People hit emergency stops hard. On this shop robot the button sits in the thin plastic back of the head, which must not take the blow. Design the button's seat. Datum: where the button's level axis meets the head's curved skin.

- The shell is 3 mm thick, with a round hole of 50.5 mm about the axis.
- The switch needs a 22.3 mm hole, and room 34 mm across behind it for its nut. Its knob is 32 mm across. Pressed, the knob's rim stands 3 to 13 mm above the seat, and fingers must still be able to twist it.
- A steel frame lies inside the head. Its near face leans 25 degrees, the top toward the button. Two M4 screws come through it, 80 mm further in than the datum, 32 mm above it and 38 mm to each side.
- Design blow: 250 N along the axis.
- 100 a year.

The seat joins a curved skin to a frame that leans 25 degrees from it, with a dish on one side and long stays on the other. Sintering in PA12 makes that in one piece without a tool, and at 100 a year a mould isn't worth having. It is painted to match the head.

A 50 mm cup fills the shell's hole with 0.25 mm of play and is trimmed to the curve of the skin. The switch sits on a 3 mm floor, 6 mm deep. Pressed, the knob's rim still stands 7 mm proud for the fingers. The dish opens from 36 mm at the floor to 47.6 mm at the skin.

Behind the shell, two wings lead to round stays of 10 mm that meet the frame squarely, with M4 inserts in their ends. The wings' roots are the weak place: 125 N x 21 mm on a section 18 mm high and 7 thick gives 18 MPa, against about 45 for the nylon. The blow's sideways part goes into the rim of the shell's hole.

The model, in CadQuery:

```python
"""Stop cup. The shallow dish of the stop button. Two stays lead a blow on the button into the head frame.

Drawn in the head's own axes, which lean 25 degrees: x runs from the steel frame toward the button, square to the frame, and z up along it.
The brief's datum lies at (114.2, 0, 117.2), and the button's level axis rises 25 degrees from x.
"""

import math
import cadquery as cq

sin, cos = (lambda angle, f=f: f(math.radians(angle)) for f in (math.sin, math.cos))
X, Y, Z = cq.Vector(1, 0, 0), cq.Vector(0, 1, 0), cq.Vector(0, 0, 1)
SIDES = (-1, 1)  # left, right

INSERT_D, INSERT_L = 5, 6  # M4 heat-set insert
PLATE = 3
HEAD_LEAN, HEAD_T = 25, 3
HEAD = cq.Plane(origin=(4, 0, 1040), xDir=(cos(HEAD_LEAN), 0, -sin(HEAD_LEAN)), normal=(sin(HEAD_LEAN), 0, cos(HEAD_LEAN)))
LEVEL = cq.Location(HEAD).inverse  # the robot's frame, seen from the head's
POD_PLAN = [(157, 0), (155, 60), (148, 110), (131, 152), (108, 184), (70, 207), (-10, 222)]  # the head's back, seen from above
STOP_Z = 1098
STOP_X = 151
STOP_CUP_D = 50
STOP_HOLE = 22.3
DISH_D = 36
STOP_NUT_ROOM = 34
STOP = LEVEL * cq.Location(cq.Plane(origin=(STOP_X, 0, STOP_Z), xDir=Y, normal=X))
STAYS = [(s * 38, 112) for s in SIDES]
FRAME_X = 25
FRAME_T = PLATE


def pod(depth):
    """The head's body within its bulging back, at a depth under its skin."""
    plan = cq.Edge.makeSpline([cq.Vector(x, -y) for x, y in POD_PLAN[:0:-1]] + [cq.Vector(x, y) for x, y in POD_PLAN])
    back = [plan.positionAt(k / 24) + Z.cross(plan.tangentAt(k / 24)) * depth for k in range(25)]
    return cq.Workplane(cq.Plane(LEVEL * cq.Location((0, 0, 960)))).spline(back).close().extrude(300)


FRAME_BACK = FRAME_X + FRAME_T

depth = POD_PLAN[0][0] - STOP_X
stop = cq.Workplane(cq.Plane(STOP))
frame = cq.Workplane("YZ", origin=(FRAME_BACK, 0, 0))

wings = (
    stop.workplane(offset=-7)
    .box(2 * STAYS[1][0] + 14, 18, 20, centered=(True, True, False))
    .intersect(pod(HEAD_T + 0.1))
)
dish = cq.Workplane(obj=cq.Solid.makeCone(DISH_D / 2, STOP_CUP_D / 2 - 1.2, depth).moved(STOP))
cup = (
    stop.workplane(offset=-HEAD_T)
    .circle(STOP_CUP_D / 2)
    .extrude(30)
    .intersect(pod(0))
    .union(wings)
    .union(frame.pushPoints(STAYS).circle(5).extrude(78))
    .cut(frame.pushPoints(STAYS).circle(INSERT_D / 2).extrude(INSERT_L + 3))
    .cut(dish)
    .cut(stop.circle(STOP_HOLE / 2).extrude(-HEAD_T))
    .cut(stop.workplane(offset=-HEAD_T).circle(STOP_NUT_ROOM / 2).extrude(-10))
)

result = cup
```
